- Drives thermal oil round one loop of a circulator: at least 12 L/min at 0.8 bar at the hose connection, after the machine's own losses.
- Turns at 3400 rpm, clockwise seen from the inlet.
- Datum: the thrust washer that its back bears on; positions run toward the inlet.
- Shaft: 9.97 in diameter, key 3 wide and 8 long centred at 5, its top 6.2 from the axis. A nut bears on the hub at 13.
- A separate shroud closes the front: 92 outside, eye 28, 2 thick, inner face at 7. It has six 2.8 holes on a 60.5 circle and must be centred and held by the impeller.
- Room: chamber 102 in diameter, from −3.2 to 12.8, open at the eye.
- Torque 0.7 N m, up to about 6 N m in a jam (estimate).
- Oil from −25 to 200 °C.
- 400 a year.

Pressure sets the diameter. At 92 mm and 3400 rpm the tip runs at 16.4 m/s, and 900 / 2 x 16.4² is about 1.2 bar with cool oil. At 200 °C the oil has only some 780 kg/m³, and 780 / 2 x 16.4² is about 1.05 bar. That leaves some 0.4 bar for losses inside the machine with cool oil, but only 0.25 bar with hot; whether it is enough has to be tested, at 200 °C too.

Six backward-curved vanes, 3 mm thick and 4 mm high, stand on a 3 mm disc. I cast them in 316 by investment casting, which gives the curves to size at 400 a year. With the shroud separate, the vanes are cast open and no core is needed in the 4 mm passages. Each vane carries a 2.5 mm tenon that enters the shroud, ends flush with its outer face and is plug-welded there.

The hub is 17 mm across. That leaves 2.1 mm of metal over the keyway and an open ring of 389 mm² in the eye, where 12 L/min flows at only 0.5 m/s.

Back, rim and bore are cut in one chucking so that they run true, and the impeller is balanced.

The part in CadQuery (millimetres):

```python
"""Impeller. Keyed hub 10; backward-curved vanes, each with a tenon that places the shroud and is plug-welded from outside."""

import math
import cadquery as cq


def bolt_circle(d, count, start=0):
    turns = [math.radians(start + 360 * k / count) for k in range(count)]
    return [(d / 2 * math.cos(a), d / 2 * math.sin(a)) for a in turns]


LEAD_IN = 0.5  # chamfer of turned pieces
HUB_KEYWAY = (3, 6.4)
SEAT_D = 10
IMPELLER_D, IMPELLER_T, IMPELLER_HUB_D, IMPELLER_HUB_L, VANE_H, VANES = 92, 3, 17, 13, 4, 6
COVER_DISC_T = 2
VANE_ARC = ((17, 0), (25, 17), (20, 39))
TENON_D = 2.5
TENONS = bolt_circle(2 * math.hypot(*VANE_ARC[1]), VANES, math.degrees(math.atan2(*VANE_ARC[1][::-1])))


def keyway(width, floor, length):
    return cq.Workplane("XY").box(floor, width, length, centered=(False, True, False))


bore, hub, rim = SEAT_D / 2, IMPELLER_HUB_D / 2, IMPELLER_D / 2

impeller = (
    cq.Workplane("XZ")
    .polyline([(bore, 0), (rim, 0), (rim, IMPELLER_T), (hub, IMPELLER_T), (hub, IMPELLER_HUB_L), (bore, IMPELLER_HUB_L)])
    .close()
    .revolve(360, (0, 0, 0), (0, 1, 0))
)
impeller = impeller.faces("<Z").edges(cq.selectors.RadiusNthSelector(0)).chamfer(LEAD_IN)
impeller = impeller.edges(
    cq.selectors.BoxSelector(
        (-hub - 1, -hub - 1, IMPELLER_T - 1), (hub + 1, hub + 1, IMPELLER_T + 1), boundingbox=True
    )
).fillet(3)

vane = (
    cq.Workplane("XY", origin=(0, 0, IMPELLER_T))
    .moveTo(*VANE_ARC[0])
    .threePointArc(*VANE_ARC[1:])
    .offset2D(3 / 2)
    .extrude(VANE_H)
)
for k in range(VANES):
    impeller = impeller.union(vane.rotate((0, 0, 0), (0, 0, 1), 360 * k / VANES))

# the feet of the vanes; the disc's own circles are centred on the axis
impeller = impeller.edges().filter(
    lambda e: abs(e.Center().z - IMPELLER_T) < 0.001 and math.hypot(e.Center().x, e.Center().y) > 1
).fillet(0.8)

tenons = (
    cq.Workplane("XY", origin=(0, 0, IMPELLER_T + VANE_H))
    .pushPoints(TENONS)
    .circle(TENON_D / 2)
    .extrude(COVER_DISC_T)
)
impeller = impeller.union(tenons).cut(keyway(*HUB_KEYWAY, IMPELLER_HUB_L))

result = impeller
```
